We need the plate that carries a small gearmotor and a slip ring behind the wrist block of an arm prosthesis. The origin is the wrist's axis on the block's rear face.

- **Block:** M2 threads at a radius of 22 mm, at 32°, 148°, 212° and 328°.
- **Motor**, behind the plate at x = -18, y = 0: boss 6.98 mm wide and 1.5 mm high, M1.6 threads at y = ±6.5. Its pinion runs in front of the plate, in a pocket of the block round the motor's axis, 12 mm in x, 18 mm in y and 7.7 mm deep.
- **Slip ring**, behind the plate on the axis: an 8 mm rotor passes forward, and the fixed flange has M2 clearance holes at y = ±9.
- **Room:** a 54.3 mm round shell, and steel side plates with faces at y = ±22.

Motor torque peaks at 0.5 N m. It works dry, inside the forearm. One per year.

All the interfaces lie in one plane, so a flat laser-cut plate does the job, with its small holes drilled. I use 2 mm stainless steel. That is thicker than the motor's 1.5 mm boss, which therefore stays below the front face and clear of the pinion. It also gives the slip ring's two M2 threads five turns, so no nuts are needed in front, where the gears run.

The outline is a 54 mm circle, which fits the shell, with flats 43.6 mm apart, 0.2 mm clear of each side plate. Flats 44 mm apart would have no clearance: a laser-cut edge 0.1 mm out, or a shift of 0.1 mm in the screw holes, would push a side plate off the block. The 0.2 mm takes both at once.

A 7 mm hole, cut undersize and reamed to H7, centres the motor on its boss, and two 1.8 mm holes take its screws from the front. At peak torque each carries 0.5 N m / 13 mm = 38 N. The 9 mm centre hole leaves 0.5 mm round the slip ring's rotor. Four 2.2 mm holes fix the plate to the block.

The part in FreeCAD (millimetres):

```python
"""Wrist motor plate. z = 0 is its rear face; its front, at z = 2, lies on the block's rear face."""

import math
import FreeCAD as App
import Part
from FreeCAD import Vector

CLEAR = {1.6: 1.8, 2: 2.2, 2.5: 2.7, 3: 3.3, 4: 4.4, 5: 5.3}


def circle_of(pcd, count, start=0):
    """Points evenly spaced on a bolt circle."""
    return [polar(pcd / 2, start + 360 * k / count) for k in range(count)]


def polar(r, angle):
    return (r * math.cos(math.radians(angle)), r * math.sin(math.radians(angle)))


def drill(shape, places, d, depth):
    """Holes that run down -z of each place."""
    for place in places:
        shape = shape.cut(Part.makeCylinder(d / 2, depth, place, Vector(0, 0, -1)))
    return shape


def on_top(points, z):
    return [Vector(x, y, z) for x, y in points]


WRIST_FLAT = 22  # faces of the side plates
FLAT_PLAY = 0.2  # keeps each flat clear of its side plate, which must lie on the block
WRIST_D = 54
WRIST_PLATE_T = 2
WRIST_MODULE = 0.5
WRIST_TEETH = 54
PINION_TEETH = 18
PINION_XY = (-WRIST_MODULE * (WRIST_TEETH + PINION_TEETH) / 2, 0)
SLIP_RING_HOLE = 9
WRIST_RING_BOLTS = [polar(22, a) for a in (32, 148, 212, 328)]
SLIP_RING_BOLTS = circle_of(18, 2, 90)
SMALL_MOTOR_PCD = 13
SMALL_BOSS = 7
SMALL_MOTOR_BOLTS = circle_of(SMALL_MOTOR_PCD, 2, 90)


def wrist_outline():
    r = WRIST_D / 2
    y = WRIST_FLAT - FLAT_PLAY
    x = math.sqrt(r**2 - y**2)
    edges = [
        Part.Arc(Vector(x, -y, 0), Vector(r, 0, 0), Vector(x, y, 0)).toShape(),
        Part.LineSegment(Vector(x, y, 0), Vector(-x, y, 0)).toShape(),
        Part.Arc(Vector(-x, y, 0), Vector(-r, 0, 0), Vector(-x, -y, 0)).toShape(),
        Part.LineSegment(Vector(-x, -y, 0), Vector(x, -y, 0)).toShape(),
    ]
    return Part.Face(Part.Wire(edges))


WRIST_MOTOR_BOLTS = [(PINION_XY[0] + x, y) for x, y in SMALL_MOTOR_BOLTS]

plate = wrist_outline().extrude(Vector(0, 0, WRIST_PLATE_T))
for points, d in (
    ([(0, 0)], SLIP_RING_HOLE),
    ([PINION_XY], SMALL_BOSS),
    (WRIST_RING_BOLTS, CLEAR[2]),
    (WRIST_MOTOR_BOLTS, CLEAR[1.6]),
    (SLIP_RING_BOLTS, 2),
):
    plate = drill(plate, on_top(points, WRIST_PLATE_T), d, WRIST_PLATE_T)

result = plate
Part.show(result)
```
